- Foot of a 985 kg robot arm; the cables enter through it. Datum: floor centre, x forward, z up, mm.
- Floor: eight M20 anchors at (±255, ±185) and (±185, ±255).
- Slewing reducer on top, z 184: pilot 372 × 30, flange 444, sixteen M16 on 408 from −2°, 8 mm pin at radius 204, 9°. It hangs down to z 144 in grease that must drain.
- Cable tube, 90 mm, pressed in on the axis; its seat's top is at z 136.
- End stop, 80 × 247, centred (−269, 34), underside z 168: eight M12 at x ±20, y ±23 and ±69 from its centre. 28 kN sideways, 140 kN in a crash.
- Rear face, x −310, as (y, z): cable block 40 × 96 at (−97, 90); connector box, M6 at (−126, 62), (−126, 124), (−97, 150), and its earth screw, M6 at (−126, 93), on bare metal; battery cover, M6 at y −50 and 121, z 36 and 150, whose 120 × 76 board at (35, 90) stands into the base.
- Zero of the slewing axis: a two-pin gauge enters a 6 mm hole, 8 deep, in the front at (238.6, 0, 150), and one in the turntable at (264.7, 0, 270).
- Overturning moment up to 20.6 kN m.
- 300 a year.

The base has to be stiff, hollow for cables and closed round a grease bath. I cast it in ductile iron with sand cores; welding the same rooms from plate would take many seams, some out of reach.

A drum tapers from 481 mm near the foot to 452 under the reducer's flange. Below the deck its walls are about 14 mm. A 16 mm deck separates the grease above from the cables below, and a boss on it gives the tube a 24 mm long seat. A tunnel leads back to the rear face, and its roof carries the stop's pad, with a bracket under the overhanging end.

When the arm tips toward a corner, the outermost anchors see 20.6 × 10⁶ × 311 / 397,000 = 16 kN, where 397,000 mm² is the sum of the anchors' squared distances. The feet are 40 mm thick there. Only the four feet touch the floor, so the milled area stays small.

The pilot seat, the tube's seat and the M16 holes are all cut from above, which keeps them true to each other. A threaded port through the drum, between two screws, lets the grease out. It sits at 32° from x, where no side box is in its way, so its lower edge can be at z 129.5, close over the grease room's floor at 128, and less than 0.2 litres stay in. Above a side box that edge would be at z 144.5, and about 1.5 litres would stay.

The part in FreeCAD (millimetres):

```python
"""Base."""

import FreeCAD as App
import Part
from FreeCAD import Vector
from math import acos, atan2, cos, degrees, hypot, pi, radians, sin, tan

STOCK, DRAFT, LEAD_IN = 3, 1, 0.5  # machining stock, casting draft, chamfer of seats and shafts
PITCH = {6: 1, 12: 1.75, 16: 2}
TAP_DRILL = {6: 5, 12: 10.2, 16: 14}
CLEARANCE = {20: 22}
RING_LEAD = (1.2, 30)  # lead-in of a seat that an O-ring enters: width and angle
PORT, PORT_PITCH = 10, 1  # grease and gas ports are M10 x 1
DOWEL_D, DOWEL_DEPTH, GAUGE_HOLE = 8, 10, (6, 8)
WAY = {"+X": Vector(1, 0, 0), "-X": Vector(-1, 0, 0), "+Y": Vector(0, 1, 0), "-Y": Vector(0, -1, 0), "+Z": Vector(0, 0, 1), "-Z": Vector(0, 0, -1)}
CENTRE = [(0, 0)]


def polar(r, angle, at=(0, 0)):
    return at[0] + r * cos(radians(angle)), at[1] + r * sin(radians(angle))


def ring(pcd, count, start=0, at=(0, 0)):
    return [polar(pcd / 2, start + 360 * k / count, at) for k in range(count)]


def grid(firsts, seconds):
    return [(a, b) for a in firsts for b in seconds]


def point(side, level, spot=(0, 0)):
    """A spot is (y, z) on a face that looks along X, (x, z) along Y and (x, y) along Z."""
    a, b = spot
    return Vector(*{"X": (level, a, b), "Y": (a, level, b), "Z": (a, b, level)}[side[1]])


def facing(side, level, spot=(0, 0)):
    """The place on that spot whose z points to that side."""
    x_dir = Vector(0, 1, 0) if side[1] == "X" else Vector(1, 0, 0)
    z_dir = WAY[side]
    return App.Placement(point(side, level, spot), App.Rotation(x_dir, z_dir.cross(x_dir), z_dir, "ZXY"))


def rounded(*corners):
    """The circles that round the corners (a, b, radius) of an anticlockwise polygon; hollow corners get a negative radius."""
    circles = []
    for k, (a, b, r) in enumerate(corners):
        back, on = ((Vector(c[0], c[1], 0) - Vector(a, b, 0)).normalize() for c in (corners[k - 1], corners[(k + 1) % len(corners)]))
        centre = Vector(a, b, 0) + (back + on) * (r / abs(back.cross(on).z))
        circles.append((centre.x, centre.y, r if on.cross(back).z > 0 else -r))
    return circles


def oblong(a0, a1, b0, b1, r):
    return rounded((a0, b0, r), (a1, b0, r), (a1, b1, r), (a0, b1, r))


def arcs(circles, grow=0):
    """Start, middle and end of each arc of the line that is wrapped anticlockwise round the circles."""
    normals = [atan2(q[1] - p[1], q[0] - p[0]) - acos((p[2] - q[2]) / hypot(q[0] - p[0], q[1] - p[1])) for p, q in zip(circles, circles[1:] + circles[:1])]
    out = []
    for k, (a, b, r) in enumerate(circles):
        sweep = (normals[k] - normals[k - 1]) % (2 * pi) - 2 * pi * (r < 0)
        out.append([polar(r + grow, degrees(normals[k - 1] + sweep * t), (a, b)) for t in (0, 0.5, 1)])
    return out


def sketch(circles, axis, level, grow=0):
    """That outline as a wire across the axis."""
    bows = [[point("+" + axis, level, p) for p in arc] for arc in arcs(circles, grow)]
    edges = []
    for bow, following in zip(bows, bows[1:] + bows[:1]):
        if (bow[0] - bow[1]).Length > 1e-6:
            edges.append(Part.Arc(*bow).toShape())
        edges.append(Part.LineSegment(bow[2], following[0]).toShape())
    return Part.Wire(edges)


def prism(circles, axis, start, end, draft=0, edge=0):
    """The outline drawn from start to end, narrowing by the draft, with the far edge rounded."""
    along = WAY["+" + axis]
    if draft:
        solid = Part.makeLoft([sketch(circles, axis, level, -abs(level - start) * tan(radians(draft))) for level in (start, end)], True, True)
    else:
        solid = Part.Face(sketch(circles, axis, start)).extrude(along * (end - start))
    if edge:
        solid = solid.makeFillet(edge, [e for e in solid.Edges if abs(e.CenterOfMass.dot(along) - end) < 1e-4])
    return solid


def turned(profile, place=App.Placement()):
    """Revolves (diameter, z) corners about the place's z axis; a third number rounds that corner."""
    if any(len(p) > 2 for p in profile):
        section = sketch(rounded(*[(p[0] / 2, p[1], p[2] if len(p) > 2 else 0) for p in profile]), "X", 0)
    else:
        section = Part.makePolygon([Vector(0, d / 2, z) for d, z in profile + profile[:1]])
    solid = Part.Face(section).revolve(Vector(0, 0, 0), Vector(0, 0, 1), 360)
    return solid.transformed(place.toMatrix())


def rod(d, start, end, edge=0, draft=0):
    """A round boss along Z from start to end, with its far edge rounded."""
    length = abs(end - start)
    far = (d - 2 * length * tan(radians(draft)), length, edge)
    return turned([(0, 0), (d, 0), far, (0, length)], facing("+Z" if end > start else "-Z", start))


def room(side, level, spots, wall, frame=App.Placement()):
    """The solids that a feature takes away on the face that looks to side, one on each spot."""
    profile = [(0, wall[0][1]), *wall, (0, wall[-1][1])]
    return [turned(profile, frame * facing(side, level, spot)) for spot in spots]


def faced(side, level, d, spots=CENTRE, stock=STOCK):
    return room(side, level, spots, [(d, 0), (d, stock)])


def flat(side, level, outline, stock=STOCK):
    sign = 1 if side[0] == "+" else -1
    return [prism(outline, side[1], level, level + sign * stock)]


def seat(side, level, d, depth, spots=CENTRE, sealed=False):
    """An H7 bore with a lead-in."""
    width, angle = RING_LEAD if sealed else (LEAD_IN, 45)
    return room(side, level, spots, [(d, -depth), (d, -width / tan(radians(angle))), (d + 2 * width, 0)])


def reamed(side, level, spots, d, depth):
    return seat(side, level, d, depth, spots)


def drilled(side, level, spots, d, depth):
    return room(side, level, spots, [(d, -depth), (d, 0)])


def passing(side, level, spots, size, depth):
    """Clearance holes for a screw."""
    return drilled(side, level, spots, CLEARANCE[size], depth)


def tapped(side, level, spots, size, depth):
    drill = TAP_DRILL[size]
    return room(side, level, spots, [(drill, -depth - 2.5 * PITCH[size]), (drill, -depth), (size, -depth), (size, 0)])


def port(side, level, spot, deep, frame=App.Placement()):
    """A fine thread for a nipple or a taper plug, drilled on into its room."""
    drill = PORT - PORT_PITCH
    return room(side, level, [spot], [(drill, -deep), (drill, -12), (PORT, -12), (PORT, 0)], frame)


def dowel_hole(side, level, spot):
    return reamed(side, level, [spot], DOWEL_D, DOWEL_DEPTH)


def zero_mark(side, level, spot):
    """Each of axes 1 to 5 has a pair of these holes, one on each link; a two-pin gauge enters both at its zero"""
    return reamed(side, level, [spot], *GAUGE_HOLE)


RED1_PILOT_D, RED1_PILOT = 372, 30
RED1_CASE_HOLES = ring(408, 16, -2)
RED1_CASE_PIN = polar(204, 9)  # spot of the dowel that clocks it
FOOT, FOOT_TOP, FOOT_PAD, FOOT_INNER, FOOT_NOTCH = 290, 42, 15, 128, 62
DRUM_D, DRUM_BEND, DRUM_TOP_D, BASE_TOP = 481, 114, 452, 184
BASE_WALL, BASE_DECK = 14, (112, 128)
SIDE_BOX = (103, 277, 143)  # half length, reach, top
TUNNEL_HALF, TUNNEL_TOP, TUNNEL_END = 135, 166, -310
CABLE_WINDOW, BATTERY_WINDOW = (-117, -77, 42, 138), (-40, 110, 42, 138)
TUBE_D = 90
DECK_BOSS_TOP = 136
ANCHORS = [(sx * a, sy * b) for sx in (-1, 1) for sy in (-1, 1) for a, b in ((255, 185), (185, 255))]  # eight M20
BOX_SCREWS, BATTERY_SCREWS = [(-126, 62), (-126, 124), (-97, 150)], grid((-50, 121), (36, 150))
EARTH_SPOT = (-126, 93)
BASE_DRAIN = port("+X", 237, (0, 134), 63, App.Placement(Vector(0, 0, 0), App.Rotation(Vector(0, 0, 1), 32)))  # grease outlet of axis 1, close over the deck and clear of the side boxes
STOP_AT, STOP_WALL, STOP_LUG = (-269, 34, TUNNEL_TOP + 2), 15, 28
STOP_RING = (40.3, 48.3, 54)
DOG_SIZE = (65, 45, 89.5)
DOG_NOSE = (26, 23)
DOG_TRAVEL = (STOP_LUG + DOG_NOSE[0]) / 2 + 5
STOP_GAP = DOG_SIZE[1] / 2 + DOG_TRAVEL + STOP_RING[2]
STOP_SIZE = (80, 2 * (STOP_GAP + STOP_WALL), 80)
STOP_HOLES = grid((-20, 20), (-69, -23, 23, 69))
STOP_PAD_X, STOP_PAD_Y = [(middle - size / 2, middle + size / 2) for middle, size in zip(STOP_AT[:2], STOP_SIZE)]
BASE_JIG = [drilled("+Z", FOOT_TOP, grid((-264, 264), (-264, 264)), 10, FOOT_TOP - FOOT_PAD + 4), BASE_DRAIN, zero_mark("+X", 238.6, (0, 150))]  # locating holes, grease outlet and zero mark
BASE_CUTS = [
    flat("-Z", 0, oblong(-FOOT - 9, FOOT + 9, -FOOT - 9, FOOT + 9, 0)),
    faced("+Z", BASE_TOP, DRUM_TOP_D + 8),
    seat("+Z", BASE_TOP, RED1_PILOT_D, RED1_PILOT + 2, sealed=True),
    dowel_hole("+Z", BASE_TOP, RED1_CASE_PIN),
    faced("+Z", DECK_BOSS_TOP, 130),
    seat("+Z", DECK_BOSS_TOP, TUBE_D, DECK_BOSS_TOP - BASE_DECK[0] + 1),
    tapped("+Z", BASE_TOP, RED1_CASE_HOLES, 16, 32),
    drilled("+Z", FOOT_TOP, ANCHORS, 44, 2),
    passing("+Z", FOOT_TOP, ANCHORS, 20, FOOT_TOP + 1),
    flat("+Z", STOP_AT[2], oblong(STOP_PAD_X[0] - 2, STOP_PAD_X[1] + 2, STOP_PAD_Y[0] - 2, STOP_PAD_Y[1] + 2, 0), 8),
    tapped("+Z", STOP_AT[2], [(STOP_AT[0] + x, STOP_AT[1] + y) for x, y in STOP_HOLES], 12, 20),
    flat("-X", TUNNEL_END, oblong(-TUNNEL_HALF - 9, TUNNEL_HALF + 9, FOOT_PAD - 5, TUNNEL_TOP + 9, 0), STOCK + 4),
    tapped("-X", TUNNEL_END, [*BOX_SCREWS, EARTH_SPOT, *BATTERY_SCREWS], 6, 12),
]


def joined(parts):
    solid = parts[0]
    for part in parts[1:]:
        solid = solid.fuse(part)
    return solid.removeSplitter()


def base_outside():
    half, reach, top = SIDE_BOX
    parts = [turned([(0, FOOT_PAD), (DRUM_D + 20, FOOT_PAD), (DRUM_D + 20, FOOT_TOP - 3), (DRUM_D + 1, FOOT_TOP - 1, 8), (DRUM_D - 2, DRUM_BEND), (DRUM_TOP_D, BASE_TOP - 4), (DRUM_TOP_D - 1, BASE_TOP + STOCK),
                     (0, BASE_TOP + STOCK)])]
    for way in (-1, 1):
        # each side box runs out into both of its feet
        parts.append(prism(rounded((-half - 32, FOOT_TOP - 1, 0), (4 - half, FOOT_TOP - 1, 0), (4 - half, FOOT_TOP + 27, 0), (-half - 1, FOOT_TOP + 27, 0), (-half - 2, FOOT_TOP, 25)), "Y", way * 190, way * (FOOT - 3)))
        parts.append(prism(rounded((half, FOOT_PAD, 0), (half + 46, FOOT_PAD, 0), (half + 46, FOOT_TOP - 1, 0), (half + 24, FOOT_TOP, 25), (half, 2 * FOOT_TOP, 0)), "Y", way * 170, way * (reach - 22)))
        for near, far in ((135, FOOT), (-half + 5, -FOOT)):
            xs, ys = sorted((near, far)), sorted((way * FOOT_INNER, way * FOOT))
            parts.append(prism(oblong(*xs, *ys, 5), "Z", FOOT_PAD, FOOT_TOP, DRAFT, 3))
            pad = prism(oblong(*xs, *ys, 5), "Z", FOOT_PAD, -STOCK, DRAFT)
            notch = prism(oblong(far - FOOT_NOTCH, far + FOOT_NOTCH, way * FOOT - FOOT_NOTCH, way * FOOT + FOOT_NOTCH, 8), "Z", -STOCK, FOOT_PAD, DRAFT)
            parts.append(pad.cut(notch))
    parts.append(prism(oblong(0, 256, -150, 150, 5), "Z", FOOT_PAD, FOOT_TOP - 2, DRAFT, 3))
    parts.append(prism(oblong(200, 268, -21, 21, 5), "Z", FOOT_PAD, FOOT_TOP - 1, DRAFT, 3))
    parts.append(prism(oblong(-half - 2, half + 2, -reach - 2, reach + 2, 8), "Z", FOOT_PAD, top, DRAFT, 4))
    parts.append(prism(oblong(TUNNEL_END - STOCK - 3, -150, -TUNNEL_HALF - 2, TUNNEL_HALF + 2, 8), "Z", FOOT_PAD, TUNNEL_TOP, DRAFT, 4))
    (near, far), roof = STOP_PAD_Y, STOP_AT[2] + STOCK  # the stop's pad, with a bracket under its far end
    parts.append(prism(rounded((near, TUNNEL_TOP - 6, 0), (TUNNEL_HALF - 5, TUNNEL_TOP - 60, 0), (far, TUNNEL_TOP - 16, 4), (far, roof, 0), (near, roof, 0)), "X", *STOP_PAD_X))
    parts.append(prism(oblong(205, 240, -22, 22, 12), "Z", DRUM_BEND - 10, BASE_TOP - 6, 2, 8))  # pad for the zero mark
    outside = joined(parts).cut(rod(RED1_PILOT_D - 2 * STOCK, BASE_TOP + STOCK, BASE_DECK[1], edge=8, draft=2))
    return joined([outside, rod(122, BASE_DECK[1], DECK_BOSS_TOP + STOCK, draft=3)])


def base_core():
    """The room under the deck, in the side boxes and in the tunnel"""
    half, reach, _ = SIDE_BOX
    wall = TUNNEL_END + 20
    parts = [
        rod(DRUM_D - 2 * BASE_WALL, FOOT_PAD, BASE_DECK[0], edge=10, draft=DRAFT),
        prism(oblong(BASE_WALL - half, half - BASE_WALL, BASE_WALL - reach, reach - BASE_WALL, 10), "Z", FOOT_PAD, BASE_DECK[0] - 2, edge=6),
        prism(oblong(BASE_WALL - TUNNEL_HALF, TUNNEL_HALF - BASE_WALL, FOOT_PAD + BASE_WALL, CABLE_WINDOW[3], 8), "X", wall, -238),
        prism(oblong(BASE_WALL - TUNNEL_HALF, TUNNEL_HALF - BASE_WALL, FOOT_PAD + BASE_WALL, BASE_DECK[0] - 4, 8), "X", -240, -150),
    ]
    for window in (CABLE_WINDOW, BATTERY_WINDOW):
        parts.append(prism(oblong(*window, 8), "X", TUNNEL_END - 10, wall + 1))
    parts.append(rod(TUBE_D - 2 * STOCK, BASE_DECK[0] - 5, DECK_BOSS_TOP + STOCK))
    return joined(parts)


base = base_outside().cut(base_core())
for tools in BASE_JIG + BASE_CUTS:
    base = base.cut(tools)

result = base.removeSplitter()
Part.show(result)
```
